Inside a robot's closed hull, the power electronics need a carrier above the drive motors. Datum: top of the floor rails, mid-plane, and the rails' front pair of holes; y rearward.

- Rails: M6 threads at x ±75, y 0 and 327.
- Motors fill |x| 104 to 188, up to z 104, from y 77 to 314. Gearboxes fill |x| above 91, up to z 125, from y 306.
- A battery's tray ends at y -17.
- Lid at z 262. The tallest unit is 66 mm; leave 45 mm above it for cables.
- Two motor drivers at (±138, 109), screws 80 x 140. Contactor at (138, 217), screws 68 apart. Converter at (0, 203), 120 apart. Diode at (-30, 269), 60 apart. All M4, spaced along x where there are two.
- Circuit board at (0, 96), M3, 150 x 90.
- Units weigh about 2 kg; shocks of 5 g. They give off heat.
- 100 a year.

The motors leave a lane 208 mm wide between them, and the gearboxes narrow it to 182 at the rear feet. The units need far more width than that. So this is a table: legs and feet 176 mm wide stand in the lane, and a top 380 mm wide spreads over the motors. The top's underside is 141 mm above the rails, 37 mm over the motors, and its upper face at 146 leaves 50 mm over the tallest unit.

One blank of 5052, 4.76 mm thick, takes four bends at an inside radius of 6 mm. The alloy bends without cracking and carries heat away from the drivers. The thickness is there for the threads: the M4 screws reach 4 mm into it, nearly six turns, so the 14 unit screws and four board standoffs need no nuts underneath, where no hand reaches. Strength is no issue. All 2 kg at 5 g, in the middle of the 275 mm between the legs, bend the top to about 5 MPa. The feet have 7 mm holes for M6, to take up bending errors.

The part in CadQuery (millimetres):

```python
"""Electrics tray, drawn where it sits in the robot: the brief's datum, the rails' top at their front holes, is y = 19, z = 135.74 here."""

import cadquery as cq

T3 = 3.04
T5 = 4.76
CLEAR = {3: 3.4, 4: 4.5, 5: 5.5, 6: 6.6, 8: 9, 10: 11, 12: 13, 16: 18}  # clearance holes
BELLY = 120
FLOOR_Z = BELLY + T3
RAIL = (12.7, 12.7)
RAIL_X = 75
RAIL_Z = FLOOR_Z + RAIL[1]
TRAY_W, TRAY_Y, TRAY_Z, TRAY_LEG = 380, (45, 320), 282, 176
TRAY_HOLES = (TRAY_Y[0] - 26, TRAY_Y[1] + 26)
UNITS = {"Motor driver": ([(-138, 128), (138, 128)], (80, 140)), "Contactor": ([(138, 236)], (68, 0)), "Converter": ([(0, 222)], (120, 0)),
         "Charge diode": ([(-30, 288)], (60, 0))}  # places, screw pattern
BOARDS = {"Controller board": (160, 100), "Monitor board": (120, 84)}
BOARD_AT = (0, 115)
BOARD_HOLES = {name: (w - 10, h - 10) for name, (w, h) in BOARDS.items()}


def grid(pattern, middle=(0, 0)):
    return sorted({(middle[0] + i * pattern[0] / 2, middle[1] + j * pattern[1] / 2) for i in (-1, 1) for j in (-1, 1)})


UNIT_SCREWS = [hole for places, pattern in UNITS.values() for place in places for hole in grid(pattern, place)]

(y0, y1), under = TRAY_Y, TRAY_Z - T5
near = [(y0 - 38, RAIL_Z), (y0, RAIL_Z), (y0, under), (y1, under), (y1, RAIL_Z), (y1 + 38, RAIL_Z)]
far = [(y0 - 38, RAIL_Z + T5), (y0 - T5, RAIL_Z + T5), (y0 - T5, TRAY_Z),
       (y1 + T5, TRAY_Z), (y1 + T5, RAIL_Z + T5), (y1 + 38, RAIL_Z + T5)]

# bent sheet: inside radius 6, then the outside of the same bends
pan = (
    cq.Workplane("YZ")
    .polyline(near + far[::-1])
    .close()
    .extrude(TRAY_LEG / 2, both=True)
    .edges("|X and (not (<Z or >Z or <Y or >Y))")
    .fillet(6)
    .edges("|X and (<Z or >Z) and (not (<Y or >Y))")
    .fillet(6 + T5)
)

top = (
    cq.Workplane("XY", origin=(0, (y0 + y1) / 2, under))
    .rect(TRAY_W, y1 - y0 - 14)
    .extrude(T5)
    .edges("|Z")
    .fillet(6)
)
pan = pan.union(top)

for d, places in ((CLEAR[6] + 0.4, [(s * RAIL_X, y) for s in (-1, 1) for y in TRAY_HOLES]), (4, UNIT_SCREWS), (3, grid(BOARD_HOLES["Controller board"], BOARD_AT))):
    pan = pan.cut(cq.Workplane("XY").pushPoints(places).circle(d / 2).extrude(TRAY_Z + 1))

result = pan
```
